We need the sliding member of a 300 mm caliper, with its jaw in one piece. Datum: beam's lower edge y = 0, mid-thickness z = 0, measuring face x = 0.

- Beam: 18 x 4.97 mm, 0.03 mm play. Its front scale starts 2.1 mm in from each edge, 0.05 mm deep: millimetres below, sixteenths above, zeros at 8 mm. Read 0.05 mm and 1/128 inch.
- Fixed jaw: 4.97 mm thick, to y = -150; last 10 mm a nib, 5 mm back radius.
- A leaf gib, 44 mm long, needs 2 mm above the beam. Two M3 screws 38 mm apart load it to 46 N; an M4 lock screw acts midway.
- An M3 feed stud enters the rear 6 mm deep at y = -7.2, z = 0.
- A stop head, 0.8 mm high, meets the rear at y = 9 behind the beam.

Tips see 10 N; a thumb pushes it. Coolant, dust. Marking only before hardening, which adds 0.05 to 0.1 %. 1,500 yearly, no dies.

Tipping sets the length: 10 N at 150 mm is 1,500 N·mm, and the 46 N gib on a 69 mm body resists 46 x 34.5 = 1,590. The lower rail is relieved by 0.4 mm in the middle, so it bears only on pads at its ends.

The body is a C-section in stainless 420, laser-cut, milled, tapped, hardened and ground. Its channel is 5.00 mm thick. The back wall takes the stop.

Two lips 2.3 mm wide are bevelled at 30 degrees and carry the verniers: 20 divisions over 39 mm and 8 over 15/16 inch. They are engraved soft, 0.075 % short, to allow for growth.

The jaw is 18.5 mm wide and 4.97 mm thick, narrowing to 6 mm above a nib that matches the fixed one. A lug at the rear reaches y = -10, takes the stud and has seven serrations for the thumb.

The model, in FreeCAD:

```python
"""Slider."""

import FreeCAD as App
import Part
from FreeCAD import Vector
from math import atan2, cos, hypot, radians, sin, sqrt, tan

INCH = 25.4
BEAM_W = 18
CHANNEL_T, PLAY = 5, 0.03  # the beam is ground to suit its slider
BEAM_T = CHANNEL_T - PLAY
JAW_L, JAW_W = 150, 18.5
SCOOP_AT, NECK_W = 114, 6
NIB_L, NIB_R = 10, 5  # the closed nibs are a 10 mm inside gauge
ZERO = 8
LINE_W = 0.15
MM_VERNIER = (ZERO, 39 / 20, 20, {2: 3, 1: 2})
INCH_VERNIER = (ZERO, INCH * 15 / 128, 8, {4: 3, 1: 2})
RAIL = 6
BODY_T = 10
GIB_ROOM = 2
TOP, BOTTOM = BEAM_W + RAIL, -10
ROOF = BEAM_W + GIB_ROOM
SLIDER_L, LIP, LIP_EDGE, BEVEL = 69, 2.3, 0.2, 30
LIP_Z = CHANNEL_T / 2 + LIP_EDGE
LIP_RUN = (BODY_T / 2 - LIP_Z) / tan(radians(BEVEL))
RAMP_FOOT = RAIL + (BODY_T - BEAM_T) / 2 / tan(radians(BEVEL))
LUG_ROOT, LUG_FOOT, LUG_R = 13, 9, 2
ROOT_R = 1.6  # cutter's radius at the root of the jaw
PAD_L, PAD_RELIEF, T_CUTTER_R = 14, 0.4, 8  # the lower rail bears on two pads
RUN_OUT_W = 0.6  # grooves beside the pads, for the grinding wheel
SERRATION = (SLIDER_L - LUG_FOOT, 1.2, 6, {1: 6})  # on the thumb lug, laid out like a graduation
SERRATION_W, SERRATION_RUN_OUT = 0.8, 1
SERRATION_FROM = (SERRATION_RUN_OUT - RAIL, BODY_T / 2 + SERRATION_RUN_OUT * tan(radians(BEVEL)))
FEED_Y, FEED_D, FEED_PITCH = -7.2, 3, 0.5
STUD_IN = 6
STUD_TAPPED, STUD_DRILLED = STUD_IN + 1, STUD_IN + 2.5
LOCK_D = 4
GIB_SCREW_D = 3
GIB_SCREW_SPAN = 38


def prism(corners, direction):
    """A closed polygon extruded along direction."""
    return Part.Face(Part.makePolygon([*corners, corners[0]])).extrude(direction)


def upright_edge(shape, x, y):
    """The edge through the thickness of the body at x, y."""
    return next(e for e in shape.Edges if (e.CenterOfMass - Vector(x, y, 0)).Length < 0.01)


def lines(scale):
    """Place and length of each line of a graduation."""
    first, pitch, divisions, lengths = scale
    return [(first + i * pitch, next(size for every, size in lengths.items() if i % every == 0)) for i in range(divisions + 1)]


def vee_grooves(scale, width, y, z, way, slope=0):
    """Right-angled grooves that start at y, z and run across the beam, rising by slope."""
    grooves = []
    for x, size in lines(scale):
        corners = [Vector(x, y, z - width / 2), Vector(x + width, y, z + width / 2), Vector(x - width, y, z + width / 2)]
        grooves.append(prism(corners, Vector(0, way * size, size * tan(radians(slope)))))
    return grooves


def jaw(side, root):
    """A jaw whose measuring face is x = 0 and whose back lies toward side."""
    # the scoop is an arc that leaves the neck parallel to the measuring face
    scoop_w, scoop_l = JAW_W - NECK_W, JAW_L - NIB_L - SCOOP_AT
    half_angle = atan2(scoop_w, scoop_l)
    scoop_r = hypot(scoop_w, scoop_l) / (2 * sin(half_angle))
    z = -BEAM_T / 2
    scoop_mid = Vector(side * (NECK_W + scoop_r * (1 - cos(half_angle))), NIB_L - JAW_L + scoop_r * sin(half_angle), z)
    outline = [
        Vector(side * JAW_W, -SCOOP_AT, z),
        Vector(side * JAW_W, -root, z),
        Vector(0, -root, z),
        Vector(0, NIB_L - JAW_L, z),
        Vector(side * NECK_W, NIB_L - JAW_L, z),
    ]
    scoop = Part.Arc(outline[-1], scoop_mid, outline[0]).toShape()
    blade = Part.Face(Part.Wire([Part.makePolygon(outline), scoop])).extrude(Vector(0, 0, BEAM_T))

    nib_flat = sqrt(NIB_R**2 - (BEAM_T / 2) ** 2)
    y = NIB_L - JAW_L
    outline = [
        Vector(side * nib_flat, y, BEAM_T / 2),
        Vector(0, y, BEAM_T / 2),
        Vector(0, y, -BEAM_T / 2),
        Vector(side * nib_flat, y, -BEAM_T / 2),
    ]
    nib_back = Part.Arc(outline[-1], Vector(side * NIB_R, y, 0), outline[0]).toShape()
    nib = Part.Face(Part.Wire([Part.makePolygon(outline), nib_back])).extrude(Vector(0, -NIB_L, 0))
    return blade.fuse(nib).removeSplitter()


moving_jaw = jaw(1, RAMP_FOOT)
grooves = [*vee_grooves(MM_VERNIER, LINE_W, LIP, LIP_Z, -1, BEVEL), *vee_grooves(INCH_VERNIER, LINE_W, BEAM_W - LIP, LIP_Z, 1, BEVEL),
           *vee_grooves(SERRATION, SERRATION_W, *SERRATION_FROM, -1, -BEVEL)]

profile = [(0, TOP), (0, -RAMP_FOOT), (JAW_W, -RAMP_FOOT), (JAW_W, -RAIL), (SLIDER_L - LUG_ROOT, -RAIL),
           (SLIDER_L - LUG_FOOT, BOTTOM), (SLIDER_L, BOTTOM), (SLIDER_L, TOP)]
slider = prism([Vector(x, y, -BODY_T / 2) for x, y in profile], Vector(0, 0, BODY_T))
slider = slider.makeFillet(LUG_R, [upright_edge(slider, x, BOTTOM) for x in (SLIDER_L - LUG_FOOT, SLIDER_L)])
slider = slider.makeFillet(ROOT_R, [upright_edge(slider, JAW_W, -RAIL)])
slider = slider.fuse(moving_jaw).removeSplitter()

# channel, and the window with its bevelled lips
profile = [(0, -CHANNEL_T / 2), (ROOF, -CHANNEL_T / 2), (ROOF, CHANNEL_T / 2),
           (BEAM_W - LIP, CHANNEL_T / 2), (BEAM_W - LIP, LIP_Z), (BEAM_W - LIP + LIP_RUN, BODY_T / 2),
           (LIP - LIP_RUN, BODY_T / 2), (LIP, LIP_Z), (LIP, CHANNEL_T / 2), (0, CHANNEL_T / 2)]
channel = prism([Vector(0, y, z) for y, z in profile], Vector(SLIDER_L, 0, 0))
slider = slider.cut(channel)

# ramps down to the jaw and the thumb lug
profile = [(-RAMP_FOOT, BEAM_T / 2), (-RAIL, BODY_T / 2), (-RAMP_FOOT, BODY_T / 2)]
for side in (-1, 1):
    ramp = prism([Vector(0, y, side * z) for y, z in profile], Vector(SLIDER_L, 0, 0))
    slider = slider.cut(ramp)

# relief between the pads
left, right = PAD_L, SLIDER_L - PAD_L
low, middle, high = -PAD_RELIEF, T_CUTTER_R - PAD_RELIEF, 2 * T_CUTTER_R - PAD_RELIEF
z = -CHANNEL_T / 2
slot = Part.Wire([
    Part.LineSegment(Vector(left, low, z), Vector(right, low, z)).toShape(),
    Part.Arc(Vector(right, low, z), Vector(right + T_CUTTER_R, middle, z), Vector(right, high, z)).toShape(),
    Part.LineSegment(Vector(right, high, z), Vector(left, high, z)).toShape(),
    Part.Arc(Vector(left, high, z), Vector(left - T_CUTTER_R, middle, z), Vector(left, low, z)).toShape(),
])
relief = Part.Face(slot).extrude(Vector(0, 0, CHANNEL_T))
slider = slider.cut(relief)
for z in (-CHANNEL_T / 2, CHANNEL_T / 2 - RUN_OUT_W):
    run_out = Part.makeBox(SLIDER_L, 2 * PAD_RELIEF, RUN_OUT_W, Vector(0, -PAD_RELIEF, z))
    slider = slider.cut(run_out)

lock_hole = Part.makeCylinder(LOCK_D / 2, RAIL, Vector(SLIDER_L / 2, TOP, 0), Vector(0, -1, 0))
slider = slider.cut(lock_hole)
for side in (-1, 1):
    x = SLIDER_L / 2 + side * GIB_SCREW_SPAN / 2
    gib_screw_hole = Part.makeCylinder(GIB_SCREW_D / 2, RAIL, Vector(x, TOP, 0), Vector(0, -1, 0))
    slider = slider.cut(gib_screw_hole)

# feed stud
stud_tapped = Part.makeCylinder(FEED_D / 2, STUD_TAPPED, Vector(SLIDER_L, FEED_Y, 0), Vector(-1, 0, 0))
stud_drilled = Part.makeCylinder((FEED_D - FEED_PITCH) / 2, STUD_DRILLED, Vector(SLIDER_L, FEED_Y, 0), Vector(-1, 0, 0))
slider = slider.cut(stud_tapped).cut(stud_drilled)

for groove in grooves:
    slider = slider.cut(groove)

result = slider.removeSplitter()
Part.show(result)
```
